- Rear wall of the hinged cowl over a mower's radiator; cooling air passes through it. 200 a year.
- Measured in the wall's own plane, which leans forward at the foot by 14 degrees, from the centreline and a datum line across it.
- Welded onto the rear edge of the cowl's wrapped skin. The skin's outside is 348 mm either side; it runs from 95 below the datum to 628 above, with shoulders of radius 160 seen level from behind.
- The radiator's air ways lie within 190 mm of the centreline, from 53 to 441 up. The fan's shroud is 430 across.
- One flat mesh is glued to the inside.
- A gas strut pushes with 300 N on a lug welded inside, 333 mm from the centreline and 60 up.
- Rain, chaff, knocks from branches.

A flat 2 mm sheet of DC01 matches the skin it is welded to, and laser cutting gives outline and openings together. Its edge lies 0.5 mm inside the skin's outer face, which leaves a small step for the weld.

Seen square to the leaning wall, the skin's round shoulder becomes slightly oval, 160 mm across by 165 up. A plain arc of 162 follows it closely enough to weld.

Two openings of 540 × 200 mm, from 20 to 220 and from 245 to 445 up, cover the radiator's air ways. Together they give 0.216 m², against 0.145 for the shroud, so the mesh can take a third. The 25 mm bar between them steadies the middle of the sheet and gives the mesh a line of glue.

Beside the openings 77 mm of sheet stays whole. The strut's lug stands there, close to the skin's edge, which stiffens it.

The model, in CadQuery:

```python
"""Cowl back."""

import math
import cadquery as cq

BODY_X, BODY_TOP, SHOULDER_R, SKIN_T = 348, 1118, 160, 2
REAR_FOOT = (1158, 590)
REAR_LEAN = 14
COWL_L = 338
COWL_DROP = 95

LEAN = math.radians(REAR_LEAN)
COWL_BACK_H = (BODY_TOP - (REAR_FOOT[1] - COWL_L * math.sin(LEAN))) / math.cos(LEAN)
GRILLES = [(20, 220), (245, 445)]


def plate(width, z0, z1):
    """A sheet of the skin's thickness, centred on x = 0, from z0 up to z1."""
    return cq.Workplane("XZ").center(0, (z0 + z1) / 2).rect(width, z1 - z0).extrude(-SKIN_T)


# drawn upright: x = 0 is the centreline, z = 0 the datum line, and the inside lies on y = 0
back = (
    plate(2 * (BODY_X - 0.5), -COWL_DROP, COWL_BACK_H - 0.5)
    .edges("|Y").edges("<Z").fillet(3)
    .edges("|Y").edges(">Z").fillet(SHOULDER_R + 2)
)
for z in GRILLES:
    back = back.cut(plate(540, *z).edges("|Y").fillet(20))

result = back
```
